A door glued up from upright strips needs bracing across its back, so that it keeps its curve while the wood grows up to 2.4 mm along the arc between dry and damp seasons. The back is flat for 113 mm from the hinge edge and then follows a hollow arc of 280 mm radius through 90 degrees; 3.5 mm screws enter it 82 mm from the hinge edge and at 39 and 81 degrees of the arc. The hinges' flanges reach 43 mm from that edge, a partition stands at the arc's far end, and dishes are stored behind, so there is room for about 30 mm of depth. Four per cabinet make 1,600 a year.

A curve sawn from solid wood would have short grain across its ends and snap there. I laminate acacia instead: eight plies of 2.75 mm, glued over a form, follow the curve and make 22 mm. The batten is 25 mm high.

It starts 48 mm from the hinge edge, 5 mm past the hinge flanges, and ends at 87 degrees, short of the partition. Both ends are bevelled down to 6 mm, so dishes and hands don't catch on them.

Rigid screws would make the strips bow as they swell and split as they shrink. Each screw therefore sits in a slot 5 mm wide and 10 mm long, running along the door, which gives a 3.5 mm screw 3.25 mm of travel either way. A wider seat, 4 mm deep, sinks the washer and the head, and leaves 18 mm of wood under them.

CAD program (OpenSCAD, mm):

```openscad
// Curved batten.

$fn = 96;
ARC_STEPS = 180;  // facets along each long arc

END_Y = -118;
DOOR_R = 300;
DOOR_T = 20;
HINGE_GAP = 5;
INNER_R = DOOR_R - DOOR_T;
STILE_W = -END_Y - HINGE_GAP;  // width of the door's flat part
STAVE_A = 6;  // degrees of arc that each upright strip takes, the last one taking two shares
MIDDLE = 6;
BATTEN_W = 25;
BATTEN_T = 22;
BEVEL_L = 21;
BEVEL_D = 16;
BOW_START = 48;
BOW_A = 87;
BEVEL_A = 4.5;
BOW_SCREW_X = 82;
SLOT_W = 5;
SLOT_PLAY = 5;
HEAD_BORE = 10;
HEAD_SINK = 4;
CATCH_A = 90 - 1.5 * STAVE_A;

// Along the back of a curved door.
module turned(angle) {
    translate([0, -INNER_R, 0])
        rotate(-angle)
            translate([0, INNER_R, 0])
                children();
}

module arc(angle) {
    translate([STILE_W, 0, 0])
        turned(angle)
            children();
}

module bow_screws() {
    translate([BOW_SCREW_X, 0, 0])
        children();
    for (angle = [(MIDDLE + 0.5) * STAVE_A, CATCH_A])
        arc(angle)
            children();
}

// A slot with a seat for the screw's washer and head, along x of each frame.
module batten_slot() {
    for (size = [[SLOT_W, 1], [HEAD_BORE, HEAD_SINK - BATTEN_T]])
        translate([0, size[1], 0])
            rotate([90, 0, 0])
                linear_extrude(BATTEN_T + 2)
                    hull()
                        for (side = [-1, 1])
                            translate([side * SLOT_PLAY / 2, 0])
                                circle(d = size[0]);
}

function bow(angle, depth, x = 0) = [
    STILE_W + x * cos(angle) + (INNER_R - depth) * sin(angle),
    -INNER_R - x * sin(angle) + (INNER_R - depth) * cos(angle)
];

BOW_TIPS = [
    bow(0, BATTEN_T - BEVEL_D, BOW_START - STILE_W),
    bow(BOW_A, BATTEN_T - BEVEL_D)
];
BOW_HEELS = [
    bow(0, BATTEN_T, BOW_START + BEVEL_L - STILE_W),
    bow(BOW_A - BEVEL_A, BATTEN_T)
];

module batten() {
    difference() {
        linear_extrude(BATTEN_W, center = true)
            polygon(concat(
                [BOW_HEELS[0], BOW_TIPS[0], [BOW_START, 0]],
                [for (i = [0 : ARC_STEPS]) bow(BOW_A * i / ARC_STEPS, 0)],
                [BOW_TIPS[1], BOW_HEELS[1]],
                [for (i = [1 : ARC_STEPS]) bow((BOW_A - BEVEL_A) * (1 - i / ARC_STEPS), BATTEN_T)]
            ));
        bow_screws()
            batten_slot();
    }
}

batten();
```
